Each end of a stationary AT5 drive belt has to be held and stretched on a robot axis. The belt is 20 mm wide, its body 1.5 mm thick, and its steel cords lie 0.89 mm under its back. A toothed steel plate, 40 × 32 × 5 mm, grips eight teeth from below; it has M3 threads 5, 20 and 35 mm from the clamp's mouth, 13 mm to each side of the belt's middle. Two M5 screws, 8 mm to each side of the middle, pull the piece away from the mouth. Pretension is 380 N, with up to 740 N in the loaded strand. Other parts pass 18 mm to each side of the belt's middle. We need 600 a year.

The pull should stay in the plane of the cords, or the clamp tilts. I therefore thread the heel for both M5 screws 0.89 mm under the belt's back, through its full 10 mm.

The belt lies in a pocket 21 mm wide. The lands beside it stand 1.4 mm below the belt's back, against a body of 1.5 mm, so the toothed plate squeezes the belt by 0.1 mm and then seats on metal. Six clearance holes for M3 pass beside the belt and cut no cords.

Between clamp and heel a 5 mm gap gives the screws' tips room. The bridge above it is 4 mm thick and 32 mm wide. It carries 740 N at 4.9 mm from its middle: 42 N/mm² in bending plus 6 in tension, little for 6061. The piece is 55 mm long and milled from flat bar, and its 32 mm width leaves 2 mm free on each side.

The part in CadQuery (millimetres):

```python
"""X belt anchor, drawn on its side.

Origin: on the belt's back, at the clamp's mouth, in the belt's middle. x runs to the heel, z across the belt; the toothed plate's side, below in the brief, is -y."""

import cadquery as cq

CLEARANCE = {3: 3.4, 4: 4.5, 5: 5.5, 6: 6.6, 8: 9, 10: 11, 12: 13.5}


def grid(us, vs):
    return [(u, v) for u in us for v in vs]


def both(size):
    return (-size, size)


BELT_BACK = 1.5
BELT_CORD = 0.61
X_BELT_W = 20
GRIP_L = 40
GRIP_T = 5
GRIP_SQUEEZE = 0.1
ANCHOR_L, ANCHOR_T, ANCHOR_HEEL, ANCHOR_SIDE, ANCHOR_RELIEF, BELT_PLAY = 55, 6, 10, 6, 2, 0.5
ANCHOR_LAND, CORDS = BELT_BACK - GRIP_SQUEEZE, BELT_BACK - BELT_CORD  # under the belt's back
CLAMP_SCREWS = (5, 20, 35)
DRAW_INSET = 2

width = X_BELT_W

half, heel, low = width / 2 + ANCHOR_SIDE, ANCHOR_L - ANCHOR_HEEL, -ANCHOR_LAND - GRIP_T

# side profile: clamp plate, relief and heel
anchor = (
    cq.Workplane("XY")
    .polyline(
        [
            (0, -ANCHOR_LAND),
            (GRIP_L, -ANCHOR_LAND),
            (GRIP_L, ANCHOR_RELIEF),
            (heel, ANCHOR_RELIEF),
            (heel, low),
            (ANCHOR_L, low),
            (ANCHOR_L, ANCHOR_T),
            (0, ANCHOR_T),
        ]
    )
    .close()
    .extrude(half, both=True)
    .edges("|Y and (<X or >X)")
    .fillet(2)
)

# belt channel
channel = cq.Workplane("XY").box(heel, -low, width + 2 * BELT_PLAY, centered=(False, False, True))
anchor = anchor.cut(channel.translate((0, low, 0)))

# clamp screws, M3 clearance
anchor = (
    anchor.copyWorkplane(cq.Workplane("XZ", origin=(0, -ANCHOR_LAND, 0)))
    .pushPoints(grid(CLAMP_SCREWS, both((width + ANCHOR_SIDE) / 2)))
    .hole(CLEARANCE[3])
)

# draw screws, M5 tapped through the heel
anchor = (
    anchor.copyWorkplane(cq.Workplane("YZ", origin=(ANCHOR_L, -CORDS, 0)))
    .pushPoints(grid([0], both(width / 2 - DRAW_INSET)))
    .hole(5, ANCHOR_HEEL)
)

result = anchor
```
